- One of a pair of crossbars at the tip of a sprung rocker. Together they hold the bolt of a ball joint on which a catamaran's front arch stands.
- Datum: the bolt's axis, fore and aft, midway between the rocker's side plates.
- Bolt: M16. The bars stand 40 mm apart, face to face, with the ball joint between them.
- Side plates: inner faces 105 mm to each side. For each bar, each plate has two 6.6 mm holes, 33 and 53 mm below the datum, in line with the middle of the bar's thickness.
- The arch is a 50 mm tube, wider than the gap. It starts about 50 mm from the datum and rises inboard at 48°, give or take 20° of roll.
- 775 N down on each bar in waves.
- Salt water.
- 80 a year.

The arch tube is too wide to pass between the bars, so the bars must stay below it. At full roll its underside, where it crosses their inner faces, comes down to about 11 mm above the bolt's axis, some 53 mm inboard. A straight bar tall enough to hold the bolt would be struck there.

The bar therefore runs low, from 62 to 24 mm below the bolt, and rises to a narrow hump that ends 18 mm above it. That leaves almost 10 mm of metal over the 16.5 mm hole.

It is milled from 12 mm 6061-T6. The thickness comes from the end threads: M6, 16 mm deep, with 3 mm of wall on each side. Two screws at each end keep the bar from tipping. Beside the hump the stress is only 26.7 N m / 2,888 mm³ = 9 MPa.

The model, in build123d:

```python
"""Foot bar. Crosses the rocker's tip; two of them carry the bolt of the front foot."""

from build123d import *

ROCKER_W = 210
FOOT_BAR_T = 12
FOOT_BAR_SCREWS = (-53, -33)
PITCH = {3: 0.5, 4: 0.7, 5: 0.8, 6: 1, 8: 1.25, 10: 1.5, 12: 1.75, 16: 2}
TAP_DRILL = {3: 2.5, 4: 3.3, 5: 4.2, 6: 5, 8: 6.8, 10: 8.5, 12: 10.2, 16: 14}
AFT = (1, 0, 0)
UP = (0, 0, 1)
BOTH = (-1, 1)
ON_BASE = (Align.CENTER, Align.CENTER, Align.MIN)


def at(point, z=UP, x=None):
    """A place with its z axis along z."""
    return Plane(origin=point, z_dir=z, x_dir=x).location


def outline(points, r=0, plane=Plane.XY):
    """A polygon with its corners rounded by r; a third number gives one corner a radius of its own."""
    corners = [p[:2] for p in points]
    if sum(a[0] * b[1] - a[1] * b[0] for a, b in zip(corners, corners[1:] + corners[:1])) < 0:
        corners.reverse()
    with BuildSketch(plane) as sketch:
        Polygon(*corners, align=None)
        for p in points:
            if radius := p[2] if len(p) > 2 else r:
                fillet(sketch.vertices().sort_by_distance((p[0], p[1], 0))[0], radius)
    return sketch.sketch


def mirrored(half):
    """The corners of an outline that is symmetric about its upright axis."""
    return half + [(-p[0], *p[1:]) for p in reversed(half)]


def rods(points, way, d, length, mode=Mode.ADD):
    """Cylinders that start at the points and run along way."""
    with Locations(*[at(p, way) for p in points]):
        Cylinder(d / 2, length, align=ON_BASE, mode=mode)


def holes(points, way, d, depth):
    rods(points, way, d, depth, Mode.SUBTRACT)


def tapped(points, way, d, depth):
    """Blind threads, drilled three pitches deeper."""
    holes(points, way, d, depth)
    holes(points, way, TAP_DRILL[d], depth + 3 * PITCH[d])


low, high = FOOT_BAR_SCREWS[0] - 9, FOOT_BAR_SCREWS[1] + 9
with BuildPart() as bar:
    extrude(outline(mirrored([(ROCKER_W / 2, low), (ROCKER_W / 2, high), (36, high, 12), (14, 18, 16)]), plane=Plane.YZ), FOOT_BAR_T / 2, both=True)
    holes([(-FOOT_BAR_T / 2, 0, 0)], AFT, 16.5, FOOT_BAR_T)
    for s in BOTH:
        tapped([(0, s * ROCKER_W / 2, z) for z in FOOT_BAR_SCREWS], (0, -s, 0), 6, 16)

result = bar.part
```
